Every cable and air line of a bench robot enters through one panel at the rear of its base. Design that panel. Heights are from the robot's mounting face, widths from its centreline, in mm.

- The base's rear is 101 wide and 129 high. M4 threads lie at ±44.5, at heights 12, 64, 77 and 125.
- The opening behind is 74 wide at its floor, at height 10, and ends at 121.
- It carries two M14 x 1 air unions (17 across flats), one M12 x 1 union (14), a 16 mm blind plug (nut 19), and cable glands M25 (hexagon 32) and M20 (hexagon 27).
- It also carries a 15-pole D-sub, mounted from behind: flange 39 x 12.5, screws 33.3 apart.
- Technicians pull on the cables and take the panel off for service. Indoor air, 1,500 panels a year.

The panel is flat and full of holes, so it is laser cut from 2 mm stainless sheet. At 1,500 a year that needs no stamping tool, and the sheet needs no paint.

It measures 101 x 126 mm and starts 3 mm above the mounting face, so it can't foul what the robot stands on. Eight 4.5 mm holes match the base's threads.

The layout follows the spanners. The heavy glands sit low, at heights 32 and 50, set to opposite sides so that their hexagons clear each other by about 5 mm. The air unions and the blind plug fill the upper left, with centres at least 22 mm apart. The D-sub stands upright on the right, where its 39 mm flange fits between the power gland and the top of the opening.

The D-sub's opening, 28.8 x 11.4 mm, runs on into its two screw holes as one contour. All nuts and flanges stay inside the base's opening.

The part in OpenSCAD (millimetres):

```openscad
// Connector plate.

$fn = 96;
eps = 0.01;

CLEAR_M4 = 4.5;  // ISO 273 medium
BASE_W = 101;
BASE_H = 121;
FLANGE_T = 8;
DECK_Z = BASE_H + FLANGE_T;
REAR_T = 2;
REAR_LOW = 3;
REAR_SCREW_Y = 44.5;
REAR_SCREW_Z = [12, 64, 77];
REAR_TOP_SCREW_Z = BASE_H + FLANGE_T / 2;
REAR_SCREWS = [for (z = concat(REAR_SCREW_Z, [REAR_TOP_SCREW_Z]), s = [-1, 1]) [s * REAR_SCREW_Y, z]];
REAR_AIR = [[-24, 82], [-2, 82], [-24, 106]];  // y, z: two for 6 mm tube, one for 4 mm
REAR_BLIND = [-2, 105];
REAR_DSUB = [27, 95];
SIGNAL_GLAND = [-18, 32];
POWER_GLAND = [17, 50];
AIR_TUBES = [6, 6, 4];
function air_thread(tube) = tube == 6 ? 14 : 12;
BLIND_HOLE = 16.2;
SIGNAL_THREAD = 20;
POWER_THREAD = 25;
// IEC 60807 D-sub, shell size A, mounted from behind
DSUB_CUT = [28.8, 11.4];
DSUB_PITCH = 33.3;
DSUB_SLOT = 3.2;

module rounded_rectangle(size, r) {
    offset(r = r)
        square([size[0] - 2 * r, size[1] - 2 * r], center = true);
}

// The opening for the shell runs on into the screws' holes.
module dsub_cut_out() {
    rotate(90) {
        rounded_rectangle(DSUB_CUT, 2);
        hull()
            for (s = [-1, 1])
                translate([s * DSUB_PITCH / 2, 0])
                    circle(d = DSUB_SLOT);
    }
}

module holes(places, d) {
    for (place = places)
        translate(place)
            circle(d = d);
}

module air_holes() {
    for (i = [0 : len(REAR_AIR) - 1])
        holes([REAR_AIR[i]], air_thread(AIR_TUBES[i]) + 0.5);
}

// Lies flat here: x is the base's y, and y its height.
module connector_plate() {
    linear_extrude(REAR_T)
        difference() {
            translate([0, (REAR_LOW + DECK_Z) / 2])
                rounded_rectangle([BASE_W, DECK_Z - REAR_LOW], 1.5);
            holes(REAR_SCREWS, CLEAR_M4);
            air_holes();
            holes([REAR_BLIND], BLIND_HOLE);
            holes([SIGNAL_GLAND], SIGNAL_THREAD + 0.4);
            holes([POWER_GLAND], POWER_THREAD + 0.4);
            translate(REAR_DSUB)
                dsub_cut_out();
        }
}

connector_plate();
```
